Control electronics in a robot's front bay need a shelf that can be fitted out on the bench and then hung in as one unit. 200 a year, indoors.

Datum: the bulkhead's front face, on the centre line, at the height of four M5 threads at y = ±50 and ±150. The units' feet stand 21 mm above the datum.
- Circuit board on M3 standoffs at 18 and 98 out, y = ±60, and at 18 and 98 out, y = 0.
- Computer, M4 threads in its base, 64 x 90 pattern centred 61 out, y = 178.
- Terminal rail, two M4 screws 63 out, y = -238 and -106.

Together they weigh under 2 kg, with jolts to 3 g. Cables must pass down between them. Motor drives below reach up to 17 mm under the datum; a display stand begins 117 mm out, and the side walls of the bay leave 280 mm each way. A safety controller, already in place, begins 113 mm out at y = 104 to 170 and reaches 7 mm above the datum.

The load is small: 2 kg at 3 g, at most 63 mm out, bends the sheet with 3.7 N m, about 5 MPa across 500 x 3 mm. So one bent sheet is enough, and 5052 bends well and needs no paint indoors.

The top is 106 deep and 500 wide, which holds all three units and stays 11 mm short of the display stand. A flange, 32 high overall, folds down against the bulkhead and ends 6 mm above the motor drives. Four 5.5 mm holes in it take the screws from the front, so the loaded shelf hangs in as one piece. It is lifted in over the safety controller, which leaves 105 mm before the head of the screw at y = 150: room for an ordinary hex key, but not for a long driver.

The standoffs screw into M3 threads in the sheet. The rail gets pressed-in M4 nuts, as 3 mm is thin for an M4 thread. The computer is screwed from below through clearance holes. Two rounded windows, 64 x 24, between the units let the cables through. Long edges are brushed to a 0.3 break.

CAD program (build123d, mm):

```python
"""Equipment shelf. Its top lies on z = 0 and its flange on x = 0, so the brief's datum is at z = -21.
Places among the constants count from the robot's centre, on the floor."""

import math
from build123d import *

CLEAR = {3: 3.4, 4: 4.5, 5: 5.5, 6: 6.6, 8: 9, 10: 11, 12: 13.5}
CLINCH_HOLE = 5.4  # for an M4 self-clinching nut


def grid(x, y, at=(0, 0)):
    return [(at[0] + i * x, at[1] + j * y) for i in (-1, 1) for j in (-1, 1)]


def both(points):
    """The points, and the same half a turn about the origin."""
    return [*points, *((-x, -y) for x, y in points)]


def moved(points, at, origin=(0, 0)):
    return [(x + at[0] - origin[0], y + at[1] - origin[1]) for x, y in points]


EDGE_BREAK = 0.3  # brushed onto the cut edges of sheets that are too long for the tumbler
SPOT_D = 24
BULK_X = 222
SHELF_Z, SHELF_T, SHELF_X, SHELF_Y, SHELF_DROP = 228, 3, 328, 250, 32  # SHELF_Z: top face
SHELF_SCREW_Y, SHELF_SCREW_Z, SHELF_WINDOWS = (-150, -50, 50, 150), 207, [(268, -82), (268, 84)]
SHELF_WINDOW = (64, 24)
RAIL_AT = (285, -172)
RAIL_HOLES = both([(0, 66)])
BOARD_AT = (280, 0)
BOARD_HOLES = grid(40, 60) + both([(40, 0)])
COMPUTER_AT = (283, 178)
COMPUTER_HOLES = grid(32, 45)


def strip(plane, line, t, radii):
    """The section of a bent sheet. One face follows the line, the metal lies to its left, and radii are the inside ones."""
    points = [Vector(*p) for p in line]
    ways = [(b - a).normalized() for a, b in zip(points, points[1:])]
    sides = [Vector(-w.Y, w.X) for w in ways]
    other = [p + (a + b) * (t / (1 + a.dot(b))) for p, a, b in zip(points, [sides[0], *sides], [*sides, sides[-1]])]
    with BuildSketch(plane) as bent:
        with BuildLine():
            Polyline(*points, *other[::-1], close=True)
        make_face()
        for k, r in enumerate(radii, 1):
            left = ways[k - 1].cross(ways[k]).Z > 0
            for corner, radius in ((points[k], r + t * left), (other[k], r + t * (not left))):
                fillet(bent.vertices().sort_by_distance(corner)[0], radius)
    return bent.sketch


def cut_edges(sheet, t):
    """Where a sheet's two skins meet its cut faces. Round holes up to SPOT_D across are left out: screws and fittings cover them."""
    faces = {}
    for face in sheet.faces():
        for edge in face.edges():
            faces.setdefault(edge, []).append(face)
    square = [edge for edge, pair in faces.items() if abs(pair[0].normal_at(edge @ 0.5).dot(pair[-1].normal_at(edge @ 0.5))) < 0.5]
    return [edge for edge in square if abs(edge.length - t) > 0.01 and not (edge.is_closed and edge.length < math.pi * SPOT_D + 1)]


def facing(at, way):
    return Plane(origin=at, z_dir=way).location


brushed = True

origin = (BULK_X, 0)
with BuildPart() as shelf:
    extrude(strip(Plane.XZ, [(SHELF_X - BULK_X, 0), (0, 0), (0, -SHELF_DROP)], SHELF_T, [4]), SHELF_Y, both=True)
    with Locations(*[facing((0, y, SHELF_SCREW_Z - SHELF_Z), (1, 0, 0)) for y in SHELF_SCREW_Y]):
        Hole(CLEAR[5] / 2)
    with BuildSketch(), Locations(*moved(SHELF_WINDOWS, (0, 0), origin)):
        SlotOverall(*SHELF_WINDOW)
    extrude(amount=-SHELF_T, mode=Mode.SUBTRACT)
    for points, at, d in ((RAIL_HOLES, RAIL_AT, CLINCH_HOLE), (BOARD_HOLES, BOARD_AT, 3), (COMPUTER_HOLES, COMPUTER_AT, CLEAR[4])):
        with Locations(*moved(points, at, origin)):
            Hole(d / 2)
    if brushed:
        chamfer(cut_edges(shelf.part, SHELF_T), EDGE_BREAK)

result = shelf.part
```
